A milling spindle on a plate is bolted to a robot's tool flange, and this part fills the gap between the two. Distances are in mm from the flange's face.
- Flange: Ø160, ISO 9409-1-125-6-M10, with a centring recess Ø80 H7, 8 deep, six M10 threads on Ø125 and a 10 mm dowel on the same circle.
- Spindle plate: 144 x 156 and 22 thick, its back at 20, with a Ø63 centring bore. The six M10 screws and the dowel pass through it and on into the flange.
- The spindle weighs 13 kg. Cutting pushes with up to 500 N, 195 off the flange's axis.
- The spindle must come back to the same place after each change of tool.
- Hirers handle it; coolant and chips.
- 3,000 a year.

Both neighbours centre on round features, so this is a turned disc with a spigot on each side. One is 79.96 mm for the flange's recess and the other 62.96 mm for the plate's bore, each 5 mm long. With 0.04 mm of play at each, the plate can lie 0.04 mm to either side of the middle. A reamed 10 mm hole for the dowel fixes the angle only as well as that allows: the plate swings about the dowel, 62.5 mm from the axis, and the cutter, 195 mm out, moves by 0.04 · 195 / 62.5 = 0.12 mm either way, or 0.17 mm with the recess at the top of H7. That is not the same place, so the cutter's position must be measured again after each change, before it mills.

The disc is 20 mm thick and Ø150. That covers the screw circle with plenty of land outside it and stays within the flange's rim. A 40 mm hole through the middle saves weight where nothing is clamped.

Cutting twists the joint with 500 · 0.195 = 98 N m. Six M10 at some 29 kN each hold 6 · 29 · 0.15 · 0.0625 = 1.6 kN m by friction, so aluminium 6061-T6 is enough. It is turned, drilled and anodised, since the coolant would mark it bare.

The part in build123d (millimetres):

```python
"""Tool spacer."""

import math
from collections import namedtuple
from build123d import *

Holes = namedtuple("Holes", "name way level places d depth thread sink ream wide broken", defaults=(0, 0, False, 0, False))  # wide: of a sink that isn't the screw head's
Mouths = namedtuple("Mouths", "name way level places d")  # the broken edges of round openings
Seat = namedtuple("Seat", "name way level at r cored height")  # a bore with a floor and a lead-in chamfer
Pad = namedtuple("Pad", "name way level low high height")  # a faced rectangle
Reducer = namedtuple("Reducer", "rim flange pilot back nose end hub start out bore mouth case_seal hub_seal")
Bevel = namedtuple("Bevel", "module teeth mate face front back hub bore key")
Key = namedtuple("Key", "width length proud height")


def polar(r, angle, at=(0, 0)):
    return at[0] + r * math.cos(math.radians(angle)), at[1] + r * math.sin(math.radians(angle))


def ring(r, count, first=0, at=(0, 0), omit=()):
    return [polar(r, first + 360 * k / count, at) for k in range(count) if k not in omit]


def rect(u0, v0, u1, v1, r=0):
    return [(u0, v0, r), (u1, v0, r), (u1, v1, r), (u0, v1, r)]


PITCH = {4: 0.7, 5: 0.8, 6: 1, 8: 1.25, 10: 1.5, 12: 1.75, 16: 2, 27: 2}  # M27 is the fine thread
CLEAR = {4: 4.5, 5: 5.5, 6: 6.6, 8: 9, 10: 11, 12: 13.5, 16: 17.5, 20: 24}
COUNTERBORE = {6.6: 11, 9: 15, 11: 18, 13.5: 20, 17.5: 26, 24: 40}


def tapped(name, way, level, places, d, thread):
    """Tapped holes, drilled three pitches deeper than the thread."""
    return Holes(name, way, level, places, d, thread + 3 * PITCH[d], thread)


def cleared(name, way, level, places, d, depth, sink=0):
    return Holes(name, way, level, places, CLEAR[d], depth, sink=sink)


def gauge_hole(way, level, at):
    """One of a pair across a joint: a two-pin gauge drops into both at the axis's zero, for mastering"""
    return Holes("gauge hole", way, level, [at], 6, 6, ream=True)


def stepped(outside, inside=(), lead=0.5):
    """A turned outline from runs (d, from, to) outside and inside; every outer corner has a chamfer."""
    corners = [(d / 2, z) for d, *ends in outside for z in ends]
    corners += [(d / 2, z) for d, *ends in inside for z in ends][::-1] or [(0, corners[-1][1]), (0, corners[0][1])]
    profile = []
    for a, b, c in zip(corners[-1:] + corners, corners, corners[1:] + corners[:1]):
        size = min(lead, 0.4 * math.dist(a, b), 0.4 * math.dist(b, c))
        if b[0] and size > 0.3 and (b[0] - a[0]) * (c[1] - b[1]) > (b[1] - a[1]) * (c[0] - b[0]):
            profile += [tuple(b[k] + size * (p[k] - b[k]) / math.dist(p, b) for k in (0, 1)) for p in (a, c)]
        else:
            profile.append(b)
    return profile


SHOULDER = (-312, 670)  # J2 ahead of J1 and over the floor
FOREARM_LENGTH = 1280
CENTRE = (0, 0)
LEAD = 0.8  # lead-in of bored seats
BREAK = 0.4
PAD_CORNER = 25
TIGHT, SNUG, PLAY, EASY = 0.03, 0.012, 0.04, 0.14  # on the shaft: press fit, k5 seat of a bearing or keyed gear, close and easy spigot
RING_GRIP, END_PLAY, FLOAT = 0.011, 0.2, 0.5  # under size round a pressed outer ring; at a thrust bearing; for the forearm's growth when warm
J1_REDUCER = Reducer(225, 36, 186, 52, 225, 36, 168, -52, 50, 67, 67, 193.5, 161.5)
J2_REDUCER = Reducer(192, 26, 163, 64, 192, 26, 150, -64, 68, 30, 30, 167.5, 66.5)
J4_REDUCER = Reducer(120, 58, 90, 5, 120, 58, 99, 6, 66, 36, 31 - RING_GRIP / 2, 96.5, 66.5)
J6_REDUCER = Reducer(102, 15, 72, 0, 96, 48, 76, 3, 53, 20, 25, 0, 31.5)
J6_HUB_SCREWS = ring(50, 12, 15)
TOOL_SCREWS, TOOL_DOWEL, TOOL_RECESS = ring(62.5, 6, 30), (62.5, 0), 80  # ISO 9409-1-125-6-M10, recess H7
J1_FACE = 282  # the turret's underside
J1_FLOOR = J1_FACE - J1_REDUCER.out
CUP, CUP_WALLS, CUP_LENGTH, CUP_END = 40, (2.8, 4), 82, 10  # walls: at the mouth and at the floor
CUP_ROOM = [(0, CUP_LENGTH - CUP_END), (CUP / 2 - CUP_WALLS[1], CUP_LENGTH - CUP_END), (CUP / 2 - CUP_WALLS[0], BREAK), (CUP / 2 - CUP_WALLS[0] + BREAK, 0)]
TUBE, TUBE_BORE, TUBE_ENDS = 100, 90, (196, 402)
J2_FACE = 72
TRUNNION = (395, 670)
BALANCER_X = 160
PIN, PIN_HEAD, PIN_SCREWS = 45, 82, ring(32, 4, 45)
HUB_FACE = 272
HUB_SIDE = J2_FACE + J2_REDUCER.flange + 2
CRANK = (200, 0)
CASE_R = 146
COVER_PILOT, COVER_THICK, BALANCER_SCREWS = 116, 24, ring(131, 10, 0)
ROD = 40
ROD_THREAD = (27, PITCH[27])
ROD_GROUND = ROD - EASY  # leaves room for its chrome, and for the front bush to close as the guide tube is pressed in
EYE_NECK = 90
PISTON_HOME, PISTON_THICK, PISTON_HUB = -114, 16, 24  # home: the springs' seat with the lower arm upright
SPRINGS = {"Outer": (228, 23, 7.5, 0), "Inner": (174, 18, 10, 8)}  # outside diameter, wire, active coils, its step on the piston
SPRING_PILOT = 135
GUIDE, GUIDE_ENDS, ROD_BUSH = 56, (-190, 44), 40  # a tube in the cover carries the rod in two bushes, against the springs' tilt
ROD_HOME = TRUNNION[0] - SHOULDER[0] - CRANK[0]
ROD_LENGTH = ROD_HOME - EYE_NECK - PISTON_HOME - PISTON_HUB
J4_FACE = 900
SPUR = 2  # module of the wrist's spur gears
WRIST_BACK = J4_FACE + J4_REDUCER.out - FOREARM_LENGTH
J5_FACE = -44
WRIST_SIDE = 102
CARTRIDGE_SEATS = [(80, WRIST_BACK + 22, -266), (79, -131, -88)]
CARTRIDGE_FLOOR, CARTRIDGE_NOSE = CARTRIDGE_SEATS[0][1], CARTRIDGE_SEATS[1][2]
COLLAR, COLLAR_THICK, BEVEL_SPACER, CARTRIDGE_SCREWS = 108, 8, 6, ring(48, 6)
COLLAR_BACK = CARTRIDGE_FLOOR - BEVEL_SPACER - COLLAR_THICK
CROSS_BEARING = 45
TOOL_FLANGE = 16
TRAIN = (29, 36, 53)  # side pinion, idler and J6 input wheel
IDLER_X = -SPUR * (TRAIN[1] + TRAIN[2]) / 2
SIDE_X = IDLER_X - SPUR * (TRAIN[0] + TRAIN[1]) / 2
CAP_BORE, CAP_SCREWS, CAP_THICK = 60, ring(70.5, 6), 6
SPACER = 20
ADAPTER_PILOT = 63
BEARINGS = {"6003": (17, 35, 10), "6203": (17, 40, 12), "6403": (17, 62, 17), "6006": (30, 55, 13), "6007": (35, 62, 14), "6011": (55, 90, 18)}
MITRE_KEY = Key(5, 22, 2, 5)
LARGE_KEY = Key(10, 28, 2.3, 6)
J6_WHEEL_AT = 260
THRUST_BEARING = (17.1, 30, 4)
SHIM = (17.1, 24, 1)
CIRCLIPS = {17: (16.2, 1, 2.3), 35: (33, 1.5, 3.9)}  # DIN 471: groove diameter, thickness, breadth; the groove is 0.1 wider
MITRE = Bevel(2.5, 20, 20, 10, 20, 45, 34, 17, MITRE_KEY)
J5_BEVEL_PINION = Bevel(3, 24, 48, 20, 55.5, 95, 48, 35, LARGE_KEY)
J5_BEVEL_WHEEL = Bevel(3, 48, 24, 20, 30.5, 52, 54, 35, LARGE_KEY)
NECK_BEARINGS = (-202, -J5_BEVEL_PINION.back - BEARINGS["6007"][2])
SPLINE_MODULE = 0.8
SPLINES = {35: (41, 16, 9), 17: (19, 14, 8)}
J5_SHAFT_END, J6_SHAFT_END = 993, 1020
BEVEL_SHAFT, MITRE_SHAFT_BACK = (-228, -MITRE.back - THRUST_BEARING[2] - END_PLAY / 2), -258
REAR_THRUST = BEVEL_SHAFT[0] - END_PLAY / 2 - THRUST_BEARING[2]
SPLINED = {"J5 shaft": (35, J5_SHAFT_END, -1), "J5 bevel shaft": (35, BEVEL_SHAFT[0], 1), "J6 shaft": (17, J6_SHAFT_END, -1), "J6 mitre shaft": (17, MITRE_SHAFT_BACK, 1)}  # size, end, way inward
SHOULDERS = {name: end + s * sum(SPLINES[size][1:]) for name, (size, end, s) in SPLINED.items()}
SLEEVES = {  # size, bore, outside diameter, ends: each floats between the shoulders of its two shafts
    f"{axis} spline sleeve": (size, bore, outside, SHOULDERS[f"{axis} shaft"] - FOREARM_LENGTH + FLOAT, SHOULDERS[f"{axis} {kind} shaft"] - FLOAT)
    for axis, kind, size, bore, outside in (("J5", "bevel", 35, 32, 45), ("J6", "mitre", 17, 15, 25))}
CLIP_GROOVES = {  # size, the face that the circlip holds, the side on which it lies
    "J5 bevel shaft": [(35, -J5_BEVEL_PINION.front, 1)],
    "J6 mitre shaft": [(17, -MITRE.front, 1), (17, REAR_THRUST - SHIM[2], -1)],
    "Cross shaft": [(17, SIDE_X + MITRE.front, -1), (17, CROSS_BEARING + BEARINGS["6403"][2], 1)],
    "Side shaft": [(17, MITRE.front, -1)],
    "Idler pin": [(17, 13, 1)],
    "J5 input gear": [(35, J5_BEVEL_WHEEL.front + J5_FACE, -1)],
    "J6 shaft": [(17, J6_WHEEL_AT, -1)],
}


def grooves(name):
    """Each groove for a circlip or a hob's run-out, as its diameter and its two ends."""
    found = [(CIRCLIPS[size][0], face, face + side * (CIRCLIPS[size][1] + 0.1)) for size, face, side in CLIP_GROOVES.get(name, [])]
    if name in SPLINED:
        size, end, s = SPLINED[name]
        found.append((round(SPLINE_MODULE * (SPLINES[size][0] - 2.75), 1), end + s * SPLINES[size][1], SHOULDERS[name]))
    return [(d, *sorted(ends)) for d, *ends in found]


NIPPLE_SEAT, TRUNNION_PIN_LENGTH, EYE_ON_PIN = 2, 56, BALANCER_X - HUB_FACE - 2
PIN_HOLES = [cleared("keeper screws", "+Z", 10, PIN_SCREWS, 6, 11, 4), Seat("nipple recess", "+Z", NIPPLE_SEAT, CENTRE, 14, 0, 10 - NIPPLE_SEAT)]
GREASE_WAY = tapped("grease way", "+Z", NIPPLE_SEAT, [CENTRE], 10, 10)
CRANK_PIN_LENGTH = HUB_FACE - HUB_SIDE - 4
TURNED = {
    "Cable tube": (stepped([(TUBE + 0.09, TUBE_ENDS[0], J1_FLOOR), (110, J1_FLOOR, J1_FLOOR + 30), (TUBE, J1_FLOOR + 30, TUBE_ENDS[1])], [(TUBE_BORE, *TUBE_ENDS)], 1.5), []),
    "Balancer cover": (stepped([(SPRING_PILOT, -18, -6), (2 * COVER_PILOT - EASY, -6, 0), (2 * CASE_R - 4, 0, COVER_THICK), (84, COVER_THICK, 44)], [(GUIDE, -18, 44)], 1),
                       [cleared("cover screws", "+Z", COVER_THICK, BALANCER_SCREWS, 12, COVER_THICK + 1, 9), Holes("vent", "+Z", COVER_THICK, [(0, -56)], 6, 43)]),
    "Guide tube": (stepped([(GUIDE, GUIDE_ENDS[0], GUIDE_ENDS[0] + 5), (60, GUIDE_ENDS[0] + 5, -18), (GUIDE + 0.08, -18, GUIDE_ENDS[1])],
                           [(ROD + 4, GUIDE_ENDS[0], GUIDE_ENDS[0] + ROD_BUSH), (ROD + 2, GUIDE_ENDS[0] + ROD_BUSH, GUIDE_ENDS[1] - ROD_BUSH), (ROD + 4, GUIDE_ENDS[1] - ROD_BUSH, GUIDE_ENDS[1])], 1), []),
    "Piston": (stepped([(228, -PISTON_THICK, 0), (179, 0, SPRINGS["Inner"][3]), (SPRING_PILOT, SPRINGS["Inner"][3], PISTON_HUB)], [(ROD_THREAD[0], -PISTON_THICK, PISTON_HUB)], 1), []),
    "Balancer rod": (stepped([(ROD_THREAD[0], -40, -7), (24, -7, 0), (ROD_GROUND, 0, ROD_LENGTH), (24, ROD_LENGTH, ROD_LENGTH + 7), (ROD_THREAD[0], ROD_LENGTH + 7, ROD_LENGTH + 36)], lead=1), []),
    "Crank pin": (stepped([(PIN - PLAY, -CRANK_PIN_LENGTH, 0), (PIN_HEAD, 0, 10)], lead=1),  # its grease comes out between the two bushes, on the side without load
                  [*PIN_HOLES, GREASE_WAY._replace(depth=NIPPLE_SEAT - EYE_ON_PIN + 1), Holes("grease way", "-X", -PIN / 2, [(0, EYE_ON_PIN)], 4, PIN / 2)]),
    "Trunnion pin": (stepped([(PIN - PLAY, -TRUNNION_PIN_LENGTH, 0), (PIN_HEAD, 0, 10)], lead=1), [*PIN_HOLES, GREASE_WAY._replace(depth=NIPPLE_SEAT + TRUNNION_PIN_LENGTH + 1)]),
    "Crush cup": (stepped([(CUP, 0, CUP_LENGTH)])[:-1] + CUP_ROOM,
                  [tapped("crush cup screw", "+Z", CUP_LENGTH, [CENTRE], 8, CUP_END + 3)]),
    "Bearing cartridge": (stepped([(COLLAR, COLLAR_BACK, COLLAR_BACK + COLLAR_THICK), (CARTRIDGE_SEATS[0][0] - PLAY, COLLAR_BACK + COLLAR_THICK, CARTRIDGE_SEATS[0][2]),
                                   (CARTRIDGE_SEATS[1][0] - PLAY, CARTRIDGE_SEATS[0][2], CARTRIDGE_NOSE)], [(54, COLLAR_BACK, NECK_BEARINGS[0]), (BEARINGS["6007"][1], NECK_BEARINGS[0], CARTRIDGE_NOSE)]),
                          [cleared("cartridge screws", "-Z", COLLAR_BACK, CARTRIDGE_SCREWS, 6, COLLAR_THICK + 1), tapped("jacking holes", "-Z", COLLAR_BACK, ring(48, 2, 90), 6, COLLAR_THICK + 2)]),
    "Bearing spacer": (stepped([(61.9, 0, WRIST_SIDE - CROSS_BEARING - 17.1)], [(53, 0, WRIST_SIDE - CROSS_BEARING - 17.1)]), []),
    "Bevel spacer": (stepped([(COLLAR, 0, BEVEL_SPACER)], [(CARTRIDGE_SEATS[0][0] + 0.5, 0, BEVEL_SPACER)]),  # faced to set the mesh
                     [cleared("cartridge screws", "+Z", BEVEL_SPACER, CARTRIDGE_SCREWS, 6, BEVEL_SPACER + 1)]),
    **{name: (stepped([(outside, *ends)], [(bore, *ends)]), []) for name, (_, bore, outside, *ends) in SLEEVES.items()},
    "Idler pin": (stepped([(12 + TIGHT, -13, 0), (22, 0, 3), (17 - SNUG, 3, 16)]), []),
    "Wrist cap": (stepped([(2 * CAP_BORE + 2 - EASY, -8, 0), (152, 0, CAP_THICK)], [(108, -8, -3), (0, -3, CAP_THICK)], 1),
                  [cleared("cap screws", "+Z", CAP_THICK, CAP_SCREWS, 5, CAP_THICK + 1), tapped("grease port", "+Z", CAP_THICK, [CENTRE], 8, 12)]),
    "Tool flange": (stepped([(2 * J6_REDUCER.mouth - PLAY, -TOOL_FLANGE - 4, -TOOL_FLANGE), (160, -TOOL_FLANGE, 0)], [(0, -TOOL_FLANGE - 4, -8), (TOOL_RECESS, -8, 0)], 1),  # ISO 9409-1-125-6-M10
                    [cleared("J6 carrier screws", "+Z", 0, J6_HUB_SCREWS, 8, TOOL_FLANGE + 1, 8.5), tapped("tool screws", "+Z", 0, TOOL_SCREWS, 10, TOOL_FLANGE + 3), Holes("dowel hole", "+Z", 0, [TOOL_DOWEL], 10, TOOL_FLANGE + 2, ream=True),
                     gauge_hole("+X", 80, (0, -TOOL_FLANGE / 2))]),
    "Tool spacer": (stepped([(TOOL_RECESS - PLAY, -5, 0), (150, 0, SPACER), (ADAPTER_PILOT - PLAY, SPACER, SPACER + 5)], [(40, -5, SPACER + 5)], 1),
                    [cleared("tool screws", "+Z", SPACER, TOOL_SCREWS, 10, SPACER + 1), Holes("dowel hole", "+Z", SPACER, [TOOL_DOWEL], 10, SPACER + 2, ream=True)]),
}
CUT = Mode.SUBTRACT


def spot(axis, level, at=CENTRE):
    u, v = at[:2]
    return Vector({"X": (level, u, v), "Y": (u, level, v), "Z": (u, v, level)}[axis[-1]])


def toward(way):
    return spot(way, -1 if way[0] == "-" else 1)


def seat(way, level, at=CENTRE):
    """The place of what stands on a face, with its z out of the face."""
    return Plane(spot(way, level, at), x_dir=spot(way, 0, (1, 0)), z_dir=toward(way)).location


def corners(points):
    """Each corner of an outline as one point, or as the start, middle and end of its arc."""
    flat, out = [Vector(*p[:2]) for p in points], []
    for a, b, c, p in zip(flat[-1:] + flat, flat, flat[1:] + flat[:1], points):
        if len(p) < 3 or not p[2]:
            out.append([b])
            continue
        u, v = (a - b).normalized(), (c - b).normalized()
        half = math.radians(u.get_angle(v)) / 2
        out.append([b + u * (p[2] / math.tan(half)), b + (u + v).normalized() * (p[2] / math.sin(half) - p[2]), b + v * (p[2] / math.tan(half))])
    return [[(q.X, q.Y) for q in corner] for corner in out]


def sketch(axis, level, points):
    turns = [[spot(axis, level, q) for q in corner] for corner in corners(points)]
    edges = []
    for here, after in zip(turns, turns[1:] + turns[:1]):
        if len(here) == 3:
            edges.append(Edge.make_three_point_arc(*here))
        if (after[0] - here[-1]).length > 1e-6:
            edges.append(Edge.make_line(here[-1], after[0]))
    return Face(Wire(edges))


def spun(profile):
    return Solid.revolve(sketch("Y", 0, profile), 360, Axis.Z)


def barrel(axis, profile, at=CENTRE, mode=Mode.ADD):
    """Revolves an outline of (radius, level) about an axis."""
    add(spun(profile).moved(seat(axis, 0, at)), mode=mode)


def boss(axis, start, end, r, at=CENTRE, bore=0, mode=Mode.ADD):
    barrel(axis, rect(bore, start, r, end), at, mode)


def core_drill(d):
    return round(d - PITCH[d] + 0.01, 1)


def countersink(d):
    return [(d / 2 + BREAK + 0.5, 0.5), (d / 2, -BREAK)]


def drilled(c):
    runs = [(c.wide or COUNTERBORE[c.d], c.sink)] if c.sink else []
    runs += [(c.d, c.thread), (core_drill(c.d), c.depth)] if c.thread else [(c.d, c.depth)]
    wall = [p for (d, z), (_, above) in zip(runs, [(0, -0.5), *runs]) for p in ((d / 2, -above), (d / 2, -z))]
    mouth = countersink(runs[0][0]) if c.broken else wall[:1]
    return spun([(0, 0.5), *mouth, *wall[1:], (0, -c.depth - 0.18 * runs[-1][0])])


def machine(cuts):
    """Cuts faces and seats one by one, then all holes."""
    drills = []
    for c in cuts:
        if isinstance(c, Holes):
            drills += [drilled(c).moved(seat(c.way, c.level, at)) for at in c.places]
        elif isinstance(c, Mouths):
            add([spun([(0, 0.5), *countersink(c.d), (0, -BREAK)]).moved(seat(c.way, c.level, at)) for at in c.places], mode=CUT)
        elif isinstance(c, Pad):
            extrude(sketch(c.way, c.level, rect(*c.low, *c.high, PAD_CORNER)), c.height + 0.5, toward(c.way), mode=CUT)
        else:
            mouth = [(c.r, c.height - LEAD), (c.r + LEAD + 0.5, c.height + 0.5)] if isinstance(c, Seat) else [(c.r, c.height + 0.5)]
            inner = 0 if isinstance(c, Seat) else c.cored
            add(spun([(inner, 0), (c.r, 0), *mouth, (inner, c.height + 0.5)]).moved(seat(c.way, c.level, c.at)), mode=CUT)
    if drills:
        add(drills, mode=CUT)


def cut_grooves(name):
    for d, start, end in grooves(name):
        boss("Z", start, end, d / 2 + 3, bore=d / 2, mode=CUT)


name = "Tool spacer"

profile, holes = TURNED[name]
with BuildPart() as part:
    revolve(sketch("Y", 0, profile), Axis.Z)
    cut_grooves(name)
    machine(holes)

result = part.part
```
